- Fixed magnet of a spring-applied brake, round a motor shaft of 30.
- Datum: its back, which lies on an aluminium floor in a bore of 109; depth up to 19.
- Coil: ring of 64.4 to 87.6 diameter, 10.2 high, 24 V, with its leads out through the floor at radius 41, -30°.
- About 1.6 mWb must pass to an armature 0.2 to 0.3 mm ahead.
- Six springs, 8 across, 12.2 long when fitted with the 0.2 gap, on a 51 circle.
- Three M4 screws from the front on a 97 circle at 60°, 180° and 300°; four M5 from behind on a 98 circle at 45°.
- A bearing of 52 ends level with the back and must not touch.
- The motor's leads pass at 0°, from 46 mm off the axis.
- 25 N m; 3,000 a year.

It is a pot for flux, so I want soft, solid steel: S235 bar, turned, then milled and drilled. The rim is 108.9, which centres it in the bore.

A groove 10.7 deep takes the coil. With 17.2 overall, 6.5 mm stays under it. At radius 32 that floor offers 1,310 mm², so 1.6 mWb means about 1.2 T.

The bore is 39. The 4.5 mm of air to the shaft is many times the working gap, so little flux strays into the shaft. Between bore and coil go six spring pockets, 8.5 across and 12 deep, with walls of 1.75 and 2.25 mm beside them.

The M4 holes run right through; the M5 threads are blind, 10 deep. A recess of 53, 1 deep, clears the bearing. The flat at 46 for the leads leaves only 2 mm outside the coil. That is the thinnest spot of the outer pole.

The part in CadQuery (millimetres):

```python
"""Magnet body."""

import math
import cadquery as cq

LEAD_IN = 0.5
PITCH = {3: 0.5, 4: 0.7, 5: 0.8, 6: 1}
TAP_DRILL = {3: 2.5, 4: 3.3, 5: 4.2, 6: 5}
DRILL_POINT = 140
BRAKE_D, BRAKE_FLAT, BRAKE_AT, BRAKE_GAP = 108, 46, -143, 0.2
END_PLATE_T, DISC_T, ARMATURE_T = 3.8, 4, 5.8  # the plates are ground and the disc is faced, as they set the gap
DISC_AT = BRAKE_AT - END_PLATE_T - DISC_T
ARMATURE_AT = DISC_AT - ARMATURE_T
POLE_AT, FLOOR_AT = ARMATURE_AT - BRAKE_GAP, -174
MAGNET_BODY_T, MAGNET_BODY_BORE, MAGNET_BODY_PLAY = POLE_AT - FLOOR_AT, 39, 0.1  # its rim centres it in the bore of 109
BRAKE_COIL_D, BRAKE_COIL_W, BRAKE_COIL_H = 76, 12, 10.7
BRAKE_LEAD_R, BRAKE_LEAD_ANGLE = 41, -30  # the coil's leads leave through the body's back and the aluminium floor
SPACER_PCD = 97
SPRINGS = 6
SPRING_PCD = 51
SPRING_POCKET_D, SPRING_POCKET_H = 8.5, 12
BRAKE_PCD, BRAKE_THREAD, BRAKE_RECESS_D, BRAKE_RECESS_H = 98, 10, 53, 1  # the recess clears the rear bearing
BRAKE_ROOM_D = 109


def polar(r, angle):
    return r * math.cos(math.radians(angle)), r * math.sin(math.radians(angle))


def ring(pcd, count, first=0):
    return [polar(pcd / 2, first + 360 * k / count) for k in range(count)]


SPACERS = ring(SPACER_PCD, 3, 60)
SPRING_SEATS = ring(SPRING_PCD, SPRINGS, 30)
BRAKE_SCREWS = ring(BRAKE_PCD, 4, 45)
BRAKE_LEAD_HOLE = polar(BRAKE_LEAD_R, BRAKE_LEAD_ANGLE)


def point_length(d):
    return d / 2 / math.tan(math.radians(DRILL_POINT / 2))


def tapped_hole(d, depth):
    """A blind thread up from z = 0, with its tap drill three pitches deeper."""
    core, drilled = TAP_DRILL[d], depth + 3 * PITCH[d]
    return (
        cq.Workplane("XZ")
        .polyline([(0, 0), (d / 2, 0), (d / 2, depth), (core / 2, depth), (core / 2, drilled), (0, drilled + point_length(core))])
        .close()
        .revolve(360, (0, 0), (0, 1))
    )


MAGNET_BODY_D = BRAKE_ROOM_D - MAGNET_BODY_PLAY

# the turned body, with its rim, bore and recess
body = (
    cq.Workplane("XY")
    .circle(MAGNET_BODY_D / 2)
    .extrude(MAGNET_BODY_T)
    .faces("<Z").edges().chamfer(1)
    .faces(">Z").edges().chamfer(LEAD_IN)
    .faces("<Z").workplane(origin=(0, 0, 0))
    .cboreHole(MAGNET_BODY_BORE, BRAKE_RECESS_D, BRAKE_RECESS_H)
    .faces("<Z").edges(cq.selectors.RadiusNthSelector(0)).chamfer(0.3)
    .edges(cq.selectors.RadiusNthSelector(0)).edges("<Z").chamfer(LEAD_IN)
)

# the flat
body = body.cut(
    cq.Workplane("XY")
    .box(BRAKE_D, BRAKE_D, MAGNET_BODY_T, centered=(False, True, False))
    .translate((BRAKE_FLAT, 0, 0))
)

# the coil's groove and the spring pockets, from the pole face
pole = cq.Workplane("XY", origin=(0, 0, MAGNET_BODY_T))
body = body.cut(
    pole.circle((BRAKE_COIL_D + BRAKE_COIL_W) / 2)
    .circle((BRAKE_COIL_D - BRAKE_COIL_W) / 2)
    .extrude(-BRAKE_COIL_H)
)
body = body.cut(pole.pushPoints(SPRING_SEATS).circle(SPRING_POCKET_D / 2).extrude(-SPRING_POCKET_H))

# the lead hole, the spacers' holes and the tapped holes, from the back
back = cq.Workplane("XY")
body = body.cut(back.pushPoints([BRAKE_LEAD_HOLE]).circle(TAP_DRILL[5] / 2).extrude(MAGNET_BODY_T))
body = body.cut(back.pushPoints(SPACERS).circle(2).extrude(MAGNET_BODY_T))
screw_hole = tapped_hole(5, BRAKE_THREAD)
for x, y in BRAKE_SCREWS:
    body = body.cut(screw_hole.translate((x, y, 0)))

result = body
```
